Each of eight wheel units has a welded rocker that swings ±3° inside a welded fork, on a 20 mm shoulder screw at either end. Between the rocker's face and the 30 mm flange of the fork's plain bush there is a nominal gap of 3.3 mm, but welding can make it anything from nothing to about 6. The gap has to be taken up to 0.25 mm of play. Thrust along the pivot reaches 3.2 kN on one side. Sixteen pieces go into the year's single machine, which runs indoors close to the floor.

Holding two weldments to a quarter of a millimetre would mean machining both, so a loose ring chosen at assembly takes up the difference.

The nominal ring is 3.04 mm thick, which leaves 0.25 mm of the gap. Others are cut to the same outline from other sheet when the measured gap asks for it. Sheet steps by about 0.4 mm from one gauge to the next, which is too coarse alone, so rings of 0.2 mm shim steel are added against the rocker's face until no more than 0.25 mm is left. A 20.3 mm bore slips over the shoulder screw. The 36 mm outside covers the whole 30 mm bush flange with 3 mm to spare, so the flange never runs on an edge. Over the flange's ring, 3.2 kN presses with about 8 MPa.

Mild steel is enough at that pressure. The rings are laser-cut and zinc-plated against damp from the floor.

The model, in FreeCAD:

```python
"""Rocker shim."""

import FreeCAD as App
import Part
from FreeCAD import Vector

GA11 = 3.04
ROCKER_SHIM = (20.3, 36, GA11)


def make_ring(bore, d, high):
    """A washer, standoff or plain pin."""
    ring = Part.makeCylinder(d / 2, high)
    if bore:
        ring = ring.cut(Part.makeCylinder(bore / 2, high + 2, Vector(0, 0, -1)))
    return ring


result = make_ring(*ROCKER_SHIM)
Part.show(result)
```
